- The finger lever that lifts a sextant's worm out of its rack.
- Datum: its pivot, on the arm's top face; y points to the instrument's centre.
- Pivot: a fixed bush, 4.96 mm across and 2.6 mm high, under a screw head 8.4 mm across.
- Drive pin: 4.5 mm across, hanging below the lever at (-7, 0.2), held by an M2.5 screw from above with a 4.5 mm head.
- The pin needs 35 N to lift the worm. The finger should give less than 20 N, friction included.
- The arm's edge is at y = -13.1. The thumb's fixed lever faces it from (13.5, -20.6) to (14.2, -29.3).
- It swings 12 degrees towards the thumb, to a stop at the pin. A hard squeeze is 50 N.
- Salt, wet fingers; 400 a year.

Leverage comes first. The finger pad's middle lies 24 mm from the pivot and the pin 7 mm, so 35 N at the pin takes 10 N at the finger. That leaves room for friction.

I mill the lever from brass, which runs well on a bush, and nickel plate it with the pivot's hole plugged. Plating there would cover the brass and take up part of the 0.04 mm play on the bush. The blade is 2.5 mm thick, 0.1 mm less than the bush, so the screw can be tight while the lever turns. Beyond the arm's edge the pad thickens downward to 5.5 mm, giving the finger a broader face.

A disc 16.6 mm across surrounds the pivot and the pin's hole. The blade is weakest where its rounds to the disc end, at 6.2 mm wide. There 50 N at the tip gives 50 x 19.9 / 16 mm³ = 62 MPa, which brass bar stands.

Three inside corners have a radius of 1 mm: two where the blade meets the disc, and one where it meets the pad. An end mill can't cut them sharp, but one 2 mm across cuts them so; nothing lies in the way of the radius.

The model, in FreeCAD:

```python
"""Release lever. The origin is the instrument's centre, level with the lever's top; the brief's datum lies at (3.2, -155.4, -2.5)."""

import FreeCAD as App
import Part
from FreeCAD import Vector

CLEAR = {2: 2.4, 2.5: 2.9, 3: 3.4, 4: 4.5}
LEVER_AT = (3.2, -155.4)
PIN_AT = (-3.8, -155.2)
SHOULDER_D = 5
LEVER_T, PAD_T, PAD_Y, LEVER_DISC, LEVER_DISC_AT = 2.5, 5.5, -174.5, 16.6, (1.3, -155.7)
INSIDE_R = 1  # the inside corners, for an end mill 2 mm across
LEVER = [(-0.9, -158), (0, PAD_Y + 0.5, INSIDE_R), (-1.9, PAD_Y + 0.5, 0.5), (-1.6, -184.4, 0.8), (6.8, -184, 0.8), (5.3, -158)]


def rounded(corners, depth):
    """A plate below z = 0 whose corners are (x, y) or (x, y, radius)."""
    points = [Vector(c[0], c[1], 0) for c in corners]
    plate = Part.Face(Part.makePolygon(points + points[:1])).extrude(Vector(0, 0, -depth))
    for x, y, radius in (c for c in corners if len(c) == 3):
        middle = Vector(x, y, -depth / 2)
        edge = min(plate.Edges, key=lambda e: e.CenterOfMass.distanceToPoint(middle))
        plate = plate.makeFillet(radius, [edge])
    return plate


def disc(d, depth, place):
    """A round plate or bore, down from z = 0."""
    return Part.makeCylinder(d / 2, depth, Vector(place[0], place[1], -depth))


def finger_pad(outline, y):
    """The thick end of a lever, which hangs below the blade."""
    beyond = Part.makeBox(50, 50, 50, Vector(-25, y, -25))
    return rounded(outline, PAD_T).cut(beyond)


lever = rounded(LEVER, LEVER_T).fuse(disc(LEVER_DISC, LEVER_T, LEVER_DISC_AT)).removeSplitter()
roots = [
    e for e in lever.Edges
    if e.BoundBox.ZLength > 1 and -2 < e.CenterOfMass.x < 7 and -165 < e.CenterOfMass.y < -162
]  # where the blade meets the disc
lever = lever.makeFillet(INSIDE_R, roots)
lever = lever.fuse(finger_pad(LEVER, PAD_Y)).removeSplitter()
lever = lever.cut(disc(SHOULDER_D, LEVER_T, LEVER_AT))
lever = lever.cut(disc(CLEAR[2.5], LEVER_T, PIN_AT))

result = lever
Part.show(result)
```
